The fork holds the trailing wheel of a robotic mower and swivels full circle under its tail. Datum: swivel axis, ground z = 0.

- Steel stem, 9.95 mm with a knurl, pressed in from below; its head, 15 across and 3 thick, seats at z = 97.
- A thrust washer above bears on the fork at z = 116.
- A coil spring, 18 inside and 20 outside, stands between that washer and a seat at z = 107.
- Wheel: 90 in diameter, 32 wide, hub 32.8 long.
- Wheel axle: 8 mm steel pin, 28 behind the swivel axis at z = 45, with 42 between its head and its clip.
- Load: 61 N upward at the wheel.
- Turning parts must stay within 80 of the swivel axis.
- Wet grass and grit. 60,000 a year.

The wheel trails by 28 mm, so 61 N puts 1.7 N m on the joint between stem and fork. A 17 mm post gives the stem 19 mm of length in the plastic, and the pressure there stays near 3 MPa. The hole is 9.9 mm, 0.05 under the stem. It is drilled after moulding because the grip depends on it.

Two legs 4.2 mm thick stand 33.6 mm apart at the axle, leaving 0.4 mm on each side of the hub. Their outer faces are 42 mm apart, as the axle needs. The 8.2 mm holes let the pin in freely.

Four ribs round the post stiffen the crown, and their tops at z = 107 are the spring's seat.

PA6-GF30 gives stiff legs without metal. The mould's core stands between the legs, and a slide forms the outside of each.

The part in build123d (millimetres):

```python
"""Caster fork."""

from math import atan2, cos, radians, tan
from build123d import *

def rect(width, length, r=0, x=0, y=0):
    return [(x + i * width / 2, y + j * length / 2, r) for i, j in ((-1, -1), (1, -1), (1, 1), (-1, 1))]


CASTER_R = 45
TRAIL = 28
STEM_HOLE = 9.9
AXLE_D = 8
RUNNING = 0.2
CROWN_Z = 97
FORK_GAP = 33.6
FORK_T = 4.2
FORK_RIB_Z = 107
TOWER_Z = (119, 155)
BUSH_FLANGE = (15, 1)
THRUST_WASHER = (20, 10.5, 2)
FORK_TOP = TOWER_Z[0] - BUSH_FLANGE[1] - THRUST_WASHER[2]


def outline(points, inset=0.0):
    """A closed outline with rounded corners, moved inward by inset."""
    spots = [Vector(p[0], p[1]) for p in points]
    hand = 1 if sum(a.cross(b).Z for a, b in zip(spots, spots[1:] + spots[:1])) > 0 else -1
    corners = []
    for k, p in enumerate(points):
        come, go = (spots[k] - spots[k - 1]).normalized(), (spots[(k + 1) % len(spots)] - spots[k]).normalized()
        turn = atan2(come.cross(go).Z, come.dot(go))
        left = Vector(-(come + go).Y, (come + go).X).normalized()
        corner = spots[k] + left * (hand * inset / cos(turn / 2))
        way = 1 if turn > 0 else -1
        r = max(p[2] - way * hand * inset, 0.3) if len(p) > 2 and p[2] else 0
        reach = r * tan(abs(turn) / 2)
        corners.append((corner - come * reach, corner + left * (way * r * (1 / cos(turn / 2) - 1)), corner + go * reach, r))
    edges = []
    for (start, middle, end, r), after in zip(corners, corners[1:] + corners[:1]):
        if r:
            edges.append(Edge.make_three_point_arc(start, middle, end))
        edges.append(Edge.make_line(end, after[0]))
    return Wire(edges)


def lofted(points, levels, on=Plane.XY):
    """The outline through levels (z, inset)."""
    return Solid.make_loft([on.offset(z) * outline(points, inset) for z, inset in levels], ruled=True)


def drafted(points, z0, z1, draft=1.0, inset=0.0, at=None, on=Plane.XY):
    """The outline from z0 to z1, true to size at z0 or at; it narrows toward +z by the draft."""
    true = z0 if at is None else at
    return lofted(points, [(z, inset + (z - true) * tan(radians(draft))) for z in (z0, z1)], on)


def slab(points, z0, z1, inset=0.0, on=Plane.XY):
    return Solid.extrude(on.offset(z0) * Face(outline(points, inset)), on.z_dir * (z1 - z0))


def turned(points, inset=0.0):
    """A profile (r, z) revolved about z."""
    return Solid.revolve(Plane.XZ * Face(outline(points, inset)), 360, Axis.Z)


def post(d, z0, z1, draft=0.6, at=(0, 0)):
    """A round post, d across at z1, that thickens toward z0 by the draft."""
    foot = d / 2 + abs(z1 - z0) * tan(radians(draft))
    return Pos(*at) * turned([(0, z0), (foot, z0), (d / 2, z1), (0, z1)])


def bore(d, z0, z1, at=(0, 0), lead=0.0, draft=0.0):
    """A hole from its mouth at z0 to z1, with a lead-in; it narrows inward by the draft."""
    way = 1 if z1 > z0 else -1
    mouth = [(0, z0), (d / 2 + lead, z0), (d / 2, z0 + way * lead)] if lead else [(0, z0), (d / 2, z0)]
    return Pos(*at) * turned(mouth + [(d / 2 - abs(z1 - z0) * tan(radians(draft)), z1), (0, z1)])


def ribs(count, r0, r1, thick, root, tip, start=0):
    """Radial ribs, that thick at their tips."""
    rib = drafted(rect(r1 - r0, thick, 0, (r0 + r1) / 2), root, tip, 0.6 if tip > root else -0.6, at=tip)
    return [Rot(0, 0, start + 360 * k / count) * rib for k in range(count)]


CUT = Mode.SUBTRACT


def fork_gap():
    return drafted(rect(FORK_GAP, 200), 10, CROWN_Z, 0.5, at=CASTER_R)


side = [(-17, CROWN_Z + 30), (22, CROWN_Z + 30), (22, CROWN_Z - 4, 10), (TRAIL + 15, CASTER_R - 11, 11), (TRAIL - 8, CASTER_R - 11, 11), (-17, CROWN_Z - 8, 10)]
half = FORK_GAP / 2 + FORK_T
leg = drafted(side, FORK_GAP / 2 - 2, half, 1, at=half, on=Plane.YZ) & slab(rect(200, 200), 0, CROWN_Z)
with BuildPart() as fork:
    add([leg, leg.mirror(Plane.YZ), drafted(rect(2 * half + 0.4, 39.6, 1, 0, 2.5), CROWN_Z, CROWN_Z + 4.2, 2)])
    add(fork_gap(), mode=CUT)
    add([post(17, CROWN_Z + 1, FORK_TOP)] + ribs(4, 7, 16, 2.6, CROWN_Z + 1, FORK_RIB_Z))
    add([bore(STEM_HOLE, CROWN_Z, FORK_TOP + 1, lead=0.5), Pos(0, TRAIL, CASTER_R) * Rot(0, 90, 0) * bore(AXLE_D + RUNNING, -30, 30)], mode=CUT)

result = fork.part
```
